- Clamps the inner ring of a crossed roller bearing (70 × 86 × 8) on a robot's hollow tool spindle.
- Measured forward from the bearing's face: the spindle has a thread M68 × 1 from 2.8 to 8.5, then drops to 63 mm.
- The bearing's inner ring ends at 77.5 mm diameter; the outer one starts at 78.5 mm and stands still.
- A fixed sleeve of 80 mm bore surrounds the space in front.
- The tool can tilt the bearing with 55 N m, and the inner ring must not lift off its shoulder.
- It is tightened from the front, over the spindle, before the sleeve goes on.
- Oil; 1,500 a year.

To keep the inner ring seated under 55 N m, the clamp needs about 4 × 55 / 0.073 = 3 kN. The 5.7 mm of M68 thread carries that at only a few MPa, so room sets the sizes, not strength.

The outside is 76 mm: it covers nearly all of the inner ring's face, stays off the outer ring, and runs 2 mm clear of the sleeve. The nut is 8.5 mm long and ends level with the spindle's thread.

For tightening from the front, that face has four notches for a peg spanner. Each is a round cut of 5 mm diameter and 4 mm deep, open at the rim, where it is 4.9 mm wide, and leaves 2 mm of metal outside the thread.

C45 tube is turned, threaded, notched and blackened. The nut has no locking feature of its own, so its thread needs a locking adhesive.

The model, in build123d:

```python
"""J6 ring nut; J6 is the axis on which the tool spindle turns. z runs forward along it, and the bearing's face is at z = 52.5."""

import math
from collections import namedtuple
from build123d import *

MIDDLE = (0, 0)
LEAD_IN = 0.5
PITCH = {3: 0.5, 4: 0.7, 5: 0.8, 6: 1, 8: 1.25, 10: 1.5, 12: 1.75, 16: 2, 20: 1.5}


def polar(r, angle, centre=MIDDLE):
    return centre[0] + r * math.cos(math.radians(angle)), centre[1] + r * math.sin(math.radians(angle))


def circle_of(d, angles, centre=MIDDLE):
    return [polar(d / 2, angle, centre) for angle in angles]


def even(count, first=0):
    return [first + 360 * k / count for k in range(count)]


def corners(a0, a1, b0, b1):
    return [(a0, b0), (a1, b0), (a1, b1), (a0, b1)]


J6_BEARING = (70, 86, 8)


def spot(axis, point, level):
    """A place from its level along an axis and its other two coordinates, in the order x, y, z."""
    place = list(point)
    place.insert("XYZ".index(axis[-1]), level)
    return Vector(*place)


def at(axis, point=MIDDLE, level=0, turn=0):
    """Puts a piece's own z along an axis such as "Y" or "-X"."""
    way = spot(axis, MIDDLE, -1 if axis[0] == "-" else 1)
    return Plane(spot(axis, point, level), x_dir=spot(axis, polar(1, turn), 0), z_dir=way).location


def grown(points, by):
    """An anticlockwise outline with every side moved outward."""
    moved = []
    for before, here, after in zip(points[-1:] + points[:-1], points, points[1:] + points[:1]):
        a, b = (Vector(here) - Vector(before)).normalized(), (Vector(after) - Vector(here)).normalized()
        reach = by / (1 + a.dot(b))
        moved.append((here[0] + (a.Y + b.Y) * reach, here[1] - (a.X + b.X) * reach))
    return moved


def section(axis, level, points, radius=0):
    """A flat outline across an axis, with one radius for all corners or one for each."""
    places = [spot(axis, point, level) for point in points]
    face = Face(Wire.make_polygon(places))
    radii = radius if isinstance(radius, list) else [radius] * len(points)
    for r in sorted(set(radii) - {0}):
        face = face.fillet_2d(r, [v for v in face.vertices() if any(q == r and (Vector(v) - p).length < 1e-5 for p, q in zip(places, radii))])
    return face


def prism(axis, points, start, end, radius=0):
    return Solid.extrude(section(axis, start, points, radius), spot(axis, MIDDLE, end - start))


def steps(*rows):
    """Corners (diameter, z) from rows of (diameter, from, to)."""
    return [corner for d, start, end in rows for corner in ((d, start), (d, end))]


def broken(profile, edge=LEAD_IN):
    """A turned outline (diameter, z), up the outside and down the bore, as (radius, z) with its square outside corners chamfered."""
    points, out = [Vector(d / 2, z) for d, z in profile], []
    for before, here, after in zip(points[-1:] + points[:-1], points, points[1:] + points[:1]):
        a, b = here - before, after - here
        size = min(edge, a.length / 3, b.length / 3)
        if here.X and size > 0.14 and a.cross(b).Z > 0 and abs(a.dot(b)) < 1e-6:
            out += [here - a.normalized() * size, here + b.normalized() * size]
        else:
            out.append(here)
    return [(p.X, p.Y) for p in out]


def turned(profile, edge=LEAD_IN):
    return Solid.revolve(section("Y", 0, broken(profile, edge)), 360, Axis.Z)


COVE = 4
Cut = namedtuple("Cut", "kind axis points d start end")


def cutters(cut):
    kind, axis, points, d, start, end = cut
    depth, inward = abs(end - start), axis if end > start else "-" + axis
    if kind == "face":
        return [prism(axis, points, start, end, d / 2)]
    if kind == "outline":
        return [prism(axis, grown(points, 3), start, end) - prism(axis, points, start, end, d)]
    if kind in ("slot", "mark"):
        a, b = Vector(points[0]), Vector(points[1])
        along = (b - a).normalized() * (d / 2)
        across = Vector(-along.Y, along.X)
        p = [spot(axis, (q.X, q.Y), start) for q in (a + across, a - along, a - across, b - across, b + along, b + across)]
        rim = Wire([Edge.make_three_point_arc(*p[:3]), Edge.make_line(p[2], p[3]), Edge.make_three_point_arc(*p[3:]), Edge.make_line(p[5], p[0])])
        return [Solid.extrude(Face(rim), spot(axis, MIDDLE, end - start))]
    if kind == "cove":
        rim = section("Y", 0, corners(d[0] / 2, d[1] / 2, 0, depth), [0, 0, 0, COVE])
        return [Solid.revolve(rim, 360, Axis.Z).moved(at(inward, points[0], start))]
    if kind == "groove":
        profile = steps((d[1], 0, depth), (d[0], depth, 0))
    elif kind == "tap":
        floor = depth + 2 * PITCH[d]
        profile = steps((d, 0, depth), (d - PITCH[d], depth, floor), (0, floor, 0))
    elif kind == "ream":
        profile = steps((d, 0, depth), (d - 0.2, depth, depth + 0.6), (0, depth + 0.6 + 0.18 * (d - 0.2), 0))
    elif kind == "bore":
        profile = [(d + 2 * LEAD_IN, 0), (d, LEAD_IN), (d, depth), (0, depth), (0, 0)]
    else:
        profile = steps((d, 0, depth), (0, depth, 0))
    tool = turned(profile, 0)
    return [tool.moved(at(inward, point, start)) for point in points]


def machine(cuts):
    for cut in cuts:
        add(cutters(cut), mode=Mode.SUBTRACT)


TILT_FRONT = -54
J6_BEARING_U = -TILT_FRONT - J6_BEARING[2] - 1.5
J6_NUT_U = J6_BEARING_U + J6_BEARING[2]
J6_NUT_END = 61
J6_THREAD = 68
J6_NUT = steps((76, J6_NUT_U, J6_NUT_END), (J6_THREAD, J6_NUT_END, J6_NUT_U))
J6_NUT_CUTS = [Cut("sink", "Z", circle_of(77, even(4)), 5, J6_NUT_END, J6_NUT_END - 4)]  # for a peg spanner
profile = J6_NUT
cuts = J6_NUT_CUTS

with BuildPart() as piece:
    revolve(section("Y", 0, broken(profile)), Axis.Z)
    machine(cuts)

result = piece.part
```
